Inside the robot's inner arm runs a cable bundle that must be held halfway, but no hand reaches in there to shut a clamp. The fitter will pull the bundle down through a hatch in the underside, close the clamp, and push both back in. Your part closes the hatch and carries the clamp.

From the hatch's centre, x along the arm: the opening is 70 x 50. Round it is a recess 97 x 73 with corners of 10.5, 3.5 deep, with M3 threads at (±41, ±29). The clamp stands inside on a spacer 10 across and is drawn down by an M4 screw from outside, at (0, 17). Nothing may hang more than 1 mm below the arm. The load is the pull of the twisting bundle. 500 a year.

Since the clamp is fixed to the lid, it can be closed in the open and goes in with it. That needs one more hole, 4.5 across and 17 off the centre line.

The recess is 3.5 deep. With 1.5 mm sheet, the M3 button heads (1.65) end 0.35 inside the arm's underside, and the M4 head (2.2) stands out by 0.2, within the 1 mm allowed. The lid measures 96 x 72 with corners of 10, so it has 0.5 of play all round and laps the opening by 13 at the ends and 11 at the sides. The four screws hold it on this wide seat against the bundle's pull.

It is DC01, cut by laser, flat and painted.

The part in OpenSCAD (millimetres):

```openscad
// Hatch lid. Carries the inner arm's harness clamp, which is closed outside the arm.
//
// x counts from the arm's shoulder axis, so the hatch's centre lies at x = 180;
// z = 0 is the lid's outer face, and z points up into the arm.

$fn = 96;

LID_T = 1.5;
CLEAR_3 = 3.4;
CLEAR_4 = 4.5;
HATCH_X = 180;
HATCH_LID = [96, 72];
HATCH_R = 10;
HATCH_SCREWS = [for (x = [-41, 41], y = [-29, 29]) [x, y]];
CLAMP_FOOT = 17;

eps = 0.01;

module hatch_plan(size) {
    offset(r = HATCH_R)
        square([size[0] - 2 * HATCH_R, size[1] - 2 * HATCH_R], center = true);
}

module holes(points, d) {
    for (p = points)
        translate([p[0], p[1], -eps])
            cylinder(d = d, h = LID_T + 2 * eps);
}

translate([HATCH_X, 0, 0])
    difference() {
        linear_extrude(LID_T)
            hatch_plan(HATCH_LID);
        holes(HATCH_SCREWS, CLEAR_3);
        holes([[0, CLAMP_FOOT]], CLEAR_4);
    }
```
